This support carries one yoke of a ferrite transformer core above a cabinet's sheet floor. Heights are from the floor, lengths from the yoke's middle.

- Hold the yoke's underside at 48 mm and stop it sliding lengthwise. The yoke is 15 mm thick, 30 mm high and 120 mm long, 120.6 mm over its tape.
- M5 screws come up through the floor at ±55 mm and end at 10.8 mm. Others come down past the core at ±68 mm and end at 41 mm.
- The coil ends 0.5 mm from the yoke's inner face. An earth strap lies flat on the outer face.
- Two live leads, up to 3.5 mm thick, pass outward under the yoke at ±3 mm, height 43.5 mm.
- Load: 100 N in any direction, ten times half of about 2 kg.
- Air at -10 to 50 °C; 20 kHz stray field.
- 1,000 a year.

The support must be no thicker than the yoke, carry threads at both ends of its height and let live leads through. G10 glass laminate does this: it insulates, carries no eddy currents at 20 kHz and is strong enough to tap. A strip is sawn from 15 mm plate, then its edges are milled and the holes tapped.

The seat is 123 mm long between 3 mm lips, so the taped core has 1.2 mm of play at each end. At 150 mm overall, the lips leave 4 mm or more of material round the upper M5 holes.

A notch 22 mm wide and 10 mm deep gives the leads a way out below the yoke.

The foot is narrow, so a sideways knock pulls on the lower screws. With the load at the core's mid-height, 63 mm up, 100 × 63/7.5 = 840 N, or 420 N each, light for M5. All threads are 14 mm deep, which leaves room beyond the screws' ends.

The part in OpenSCAD (millimetres):

```openscad
// Core saddle.

$fn = 96;

eps = 0.01;

SIDES = [1, -1];
CORE_W = 120;
YOKE = 15;
LEAD_NOTCH = [22, 10];
SADDLE_L = 150;
SADDLE_H = 48;
SADDLE_LIP = 3;
SADDLE_SEAT = CORE_W + 3;
SADDLE_SCREW_PITCH = 110;
CLAMP_SCREW_PITCH = 136;
TAP_DEPTH_M5 = 14;

top = SADDLE_H + SADDLE_LIP;

// A block or pocket, w along x and h along y.
module slab(w, h, z0, z1) {
    translate([-w / 2, -h / 2, z0])
        cube([w, h, z1 - z0]);
}

difference() {
    slab(YOKE, SADDLE_L, 0, top);
    slab(YOKE + 2 * eps, SADDLE_SEAT, SADDLE_H, top + eps);
    slab(YOKE + 2 * eps, LEAD_NOTCH[0], SADDLE_H - LEAD_NOTCH[1], top + eps);  // the primary's leads pass under the yoke
    for (s = SIDES) {
        translate([0, s * SADDLE_SCREW_PITCH / 2, -eps])
            cylinder(d = 5, h = TAP_DEPTH_M5 + eps);
        translate([0, s * CLAMP_SCREW_PITCH / 2, top - TAP_DEPTH_M5])
            cylinder(d = 5, h = TAP_DEPTH_M5 + eps);
    }
}
```
